An open/close knob on an outdoor actuator needs a top that a gloved hand can turn, with up to 1 N m. It also hides the screw that holds the knob.

Heights start at the knob's underside. The knob body is a drum 52 mm across whose rim lies at 13 mm; above it a spherical dome of 55.25 mm radius rises to 19.5 mm, with a 14 mm hole in the middle for the screw. Two blind 3.1 mm holes run from the dome's surface down to the 13 mm level, 15 mm from the axis, at 90 and 180 degrees. The top goes on for good after the screw is tight. Fixed parts of the housing come within 28 mm of the axis.

Sun, rain and -30 to +70 °C are normal. 3,000 a year.

Sunlight rules out many cheap plastics. ASA keeps its colour and toughness outdoors, glues well and moulds cleanly.

The cap is a shell 2.2 mm thick whose underside copies the knob's dome, so the glue forms a thin, even layer between them. It is 50.4 mm across and leaves a narrow edge of the knob showing.

Two opposite wings rise to 27 mm, 5.3 above the top of the shell. They are broad near the middle and narrow outward, which gives thumb and finger a flat to push on. Their ends reach 27.3 mm from the axis, inside the 28 mm limit. The wings are hollow from below, with a 2.2 mm top, so that they sink less as they cool. Their inner ends are still about 4.1 mm thick and can show sink marks; before the mould is made, the hollow must follow the wing's outline there, 2.2 mm inside it.

Two 3 mm pegs enter the knob's holes. They set the angle while the glue cures and could carry the turning load alone: a quarter turn apart, they stand 15 mm x √2 = 21.2 mm from each other, so 1 N m / 21.2 mm = 47 N each, about 7 MPa of shear.

CAD program (build123d, mm):

```python
"""Control knob cap."""

import functools
from math import cos, radians, sin, tan
from build123d import *

def polar(radius, angle, about=(0, 0)):
    return (about[0] + radius * cos(radians(angle)), about[1] + radius * sin(radians(angle)))


DRAFT = tan(radians(1.2))
SELECTOR_AT = (36, -34)
LATCH_AT = (14.5, -61)
KNOB_R, KNOB_RIM, DOME_TOP, KNOB_WALL, WING_TOP = 26, 13, 19.5, 2.2, 27
WINGS, STOP_WING, STOP_WING_TOP = (135, 315), 225, 24.5
SELECTOR_PLACES = (-180, -90, 0)
HOOK, HOOK_PLAY, RIB_R = (12.5, 15.7), 0.3, 26.8
RIBS = ((236, 250), (236, 266), (252, 266))  # for a sister knob, the selector; not used in this cap


def section(points):
    """An outline (r, z) in a plane through the axis; a third number rounds that corner."""
    with BuildSketch(Plane.XZ) as sketch:
        Polygon(*[p[:2] for p in points], align=None)
        for r, z, radius in (p for p in points if len(p) == 3):
            fillet(sketch.vertices().sort_by_distance((r, z))[0], radius)
    return sketch.sketch


def turned(*points):
    """A solid of revolution about z from its outline (r, z), closed along the axis."""
    with BuildPart() as solid:
        revolve(section([(0, points[0][1]), *points, (0, points[-1][1])]), Axis.Z)
    return solid.part


def boss(radius, root, top, draft=DRAFT):
    """A drafted round boss with that radius at its top."""
    return turned((radius + abs(top - root) * draft, root), (radius, top))


def ear(reach, radius, root, flare, z=0):
    """A lug along +x: a round tip at reach, and flanks that spread by flare back to x = root."""
    x, y = reach + radius * sin(radians(flare)), radius * cos(radians(flare))
    spread = y + (x - root) * tan(radians(flare))
    with BuildSketch(Plane.XY.offset(z)) as sketch:
        with BuildLine():
            ThreePointArc((x, -y), (reach + radius, 0), (x, y))
            Polyline((x, y), (root, spread), (root, -spread), (x, -y))
        make_face()
    return sketch.sketch


def lug(reach, radius, root, flare, wide, narrow, draft=DRAFT):
    """A drafted lug between two heights, with that radius at its narrow end."""
    with BuildPart() as solid:
        lean = abs(wide - narrow) * draft
        loft([ear(reach, radius + lean, root - lean, flare, wide), ear(reach, radius, root, flare, narrow)], ruled=True)
    return solid.part


def plain(outline):
    with BuildPart() as piece:
        revolve(section(outline), Axis.Z)
    return piece.part


DOME_R = (KNOB_R**2 + (DOME_TOP - KNOB_RIM) ** 2) / 2 / (DOME_TOP - KNOB_RIM)
KNOB_SKIRT, SELECTOR_SKIRT, KNOB_PARTING, CAP_RADII = 25.2, 23.5, KNOB_RIM - 2, (25.2, 22)
CAP_PEGS = [polar(15, a) for a in (90, 180)]


def dome(lift, *side):
    """A drum of that outline under the knobs' spherical top, raised by lift."""
    with BuildPart() as solid:
        add(turned(*side))
        with Locations((0, 0, DOME_TOP - DOME_R)):
            Sphere(DOME_R + lift, rotation=(90, 0, 0), mode=Mode.INTERSECT)
    return solid.part


def wing():
    """A finger wing along +x, broad toward the middle of the knob."""
    with BuildPart() as solid:
        for z, lean in ((KNOB_RIM, 0), (WING_TOP, 1)):
            end = KNOB_R + 1.3 - 3 * lean
            nose, waist, hip = (end - 1.5, 4.9 - lean), (18.5, 6.6 - lean), (12 + lean, 10.8 - 1.7 * lean)
            with BuildSketch(Plane.XY.offset(z)):
                with BuildLine():
                    flip = lambda p: (p[0], -p[1])
                    ThreePointArc(flip(nose), (end, 0), nose)
                    ThreePointArc(nose, waist, hip)
                    ThreePointArc(hip, (6.5 + lean, 0), flip(hip))
                    ThreePointArc(flip(hip), flip(waist), flip(nose))
                make_face()
        loft(ruled=True)
    return solid.part


def selector_ribs(start, end):
    """A pad on the skirt of the sister knob, the selector; not used in this cap."""
    with BuildPart() as ribs:
        add(boss(RIB_R - 0.2, KNOB_PARTING, 0, 0.018))
        for z, lean in ((0, 0.5), (KNOB_PARTING, 0)):
            with BuildSketch(Plane.XY.offset(z)):
                Polygon(*[polar(r, a) for r, a in ((SELECTOR_SKIRT - 0.5, start + lean), (2 * RIB_R, start + lean), (2 * RIB_R, end - lean), (SELECTOR_SKIRT - 0.5, end - lean))], align=None)
        loft(ruled=True, mode=Mode.INTERSECT)
        inner, outer = HOOK[0] - HOOK_PLAY, HOOK[1] + HOOK_PLAY
        with Locations(Vector(LATCH_AT) - Vector(SELECTOR_AT)):
            add(plain([(inner - 0.1, 0), (outer + 0.1, 0), (outer - 0.1, KNOB_PARTING), (inner + 0.1, KNOB_PARTING)]), mode=Mode.SUBTRACT)
    return ribs.part


@functools.cache
def knob_outside(selector):
    skirt = SELECTOR_SKIRT if selector else KNOB_SKIRT
    with BuildPart() as knob:
        add(dome(0, (skirt, 0), (skirt + 0.3, KNOB_PARTING - 2), (KNOB_R, KNOB_PARTING), (KNOB_R - 0.3, WING_TOP)))
        if selector:
            add(Rot(0, 0, STOP_WING) * lug(KNOB_R - 3.7, 4.3, 11, 16, KNOB_PARTING, STOP_WING_TOP, 0.05))
            add([Rot(0, 0, -place) * selector_ribs(*span) for place, span in zip(SELECTOR_PLACES, RIBS)])
    return knob.part


selector = False

with BuildPart() as cap:
    radius = CAP_RADII[selector]
    add(dome(KNOB_WALL, (radius, KNOB_RIM), (radius - 0.5, WING_TOP)))
    if selector:
        add(Pos(*polar(25, 268)) * boss(14, WING_TOP, KNOB_RIM - 1), mode=Mode.SUBTRACT)
        add(Rot(0, 0, STOP_WING) * lug(KNOB_R - 4.5, 3.9, 8.8, 16, KNOB_RIM + 3, STOP_WING_TOP + 2, 0.05))
    add([Rot(0, 0, angle) * wing() for angle in WINGS])
    add([Rot(0, 0, angle) * lug(20, 2.2, 11.5, 20, KNOB_RIM, WING_TOP - KNOB_WALL, 0.09) for angle in WINGS], mode=Mode.SUBTRACT)
    add(knob_outside(selector), mode=Mode.SUBTRACT)
    with Locations(*CAP_PEGS):
        add(boss(1.5, DOME_TOP - 1, KNOB_RIM + 1, 0.01))

result = cap.part
```
